The lid of our delivery robot is pushed open by a link from below. Design the piece on the lid that the link pushes on.

Datum: the lid's underside, above the link's pivot; x across the robot, y rearward. The pivot is 29 mm down. It is an 8 mm shoulder screw with an M6 thread, whose step seats at x = 0; the 8 mm thick link runs on the positive side, its middle at x = 5, and a nut goes on the other. The lid offers M4 threads at x = 12, y = −11 and 1. Whatever hangs low enough passes through a slot in the body's top, 12.2 mm below the lid: x from −13 to 17, y from −21 to 9.

The link pushes with up to 360 N upward while the lid is shut, and 420 N forward or rearward, seen from the lid, when it stands open. Rain reaches the place. 100 a year.

The link needs an upright face and the lid a flat one, so the piece is an angle: 3 mm stainless 304, laser-cut and bent once. Stainless steel needs no coating that the pivot would wear off.

The foot takes two M4 screws in 4.5 mm holes. The leg hangs at x = −3 to 0, so the screw's step seats right at the datum, and ends in a 14 mm wide eye with a 6.2 mm hole.

With the lid shut, the link's middle runs 6.5 mm beside the leg's. That bends it by 360 × 6.5 / 21 = 111 MPa just above the eye, about half of the yield strength. With the lid open, the force acts across the leg: 420 × 29 / 288 = 42 MPa at its 24 mm wide root. The same 6.5 mm offset also twists the leg, by 420 × 6.5 / 36.3 = 75 MPa of shear just above the eye, about six tenths of what it stands.

The lower front corner tapers to the eye. The leg's full width, y = −17 to 7, clears the slot by 4 mm and 2 mm.

CAD program (CadQuery, mm):

```python
"""Lid lug."""

import cadquery as cq

LUG_DROP = 29
LUG_T, LUG_EYE, LUG_W, LUG_SCREWS = 3, 7, 24, [(12, -11), (12, 1)]
CLEARANCE = {3: 3.4, 4: 4.5, 5: 5.5, 6: 6.6}


def lug_section(screws, drop):
    """The section of the bent sheet; the inside radius is one thickness."""
    end = screws[-1][0] + 7
    return (
        cq.Workplane("XZ", origin=(0, LUG_EYE, 0))
        .moveTo(end, 0)
        .lineTo(LUG_T, 0)
        .tangentArcPoint((-LUG_T, -2 * LUG_T), relative=False)
        .lineTo(-LUG_T, -drop)
        .lineTo(0, -drop)
        .lineTo(0, -2 * LUG_T)
        .tangentArcPoint((LUG_T, -LUG_T), relative=False)
        .lineTo(end, -LUG_T)
        .close()
    )


lug = lug_section(LUG_SCREWS, LUG_DROP).extrude(LUG_W)

# the leg tapers to its eye
taper = (
    cq.Workplane("YZ")
    .polyline([(LUG_EYE - LUG_W, -LUG_DROP), (-LUG_EYE, -LUG_DROP), (LUG_EYE - LUG_W, -LUG_DROP / 2)])
    .close()
    .extrude(-LUG_T)
)
screw_holes = cq.Workplane("XY").pushPoints(LUG_SCREWS).circle(CLEARANCE[4] / 2).extrude(-LUG_T)
lug = lug.cut(taper).cut(screw_holes)

eye = cq.Workplane("YZ", origin=(0, 0, -LUG_DROP))
lug = lug.union(eye.circle(LUG_EYE).extrude(-LUG_T))
eye_hole = cq.Workplane("YZ", origin=(0, 0, -LUG_DROP)).circle(3.1).extrude(-LUG_T)

result = lug.cut(eye_hole)
```
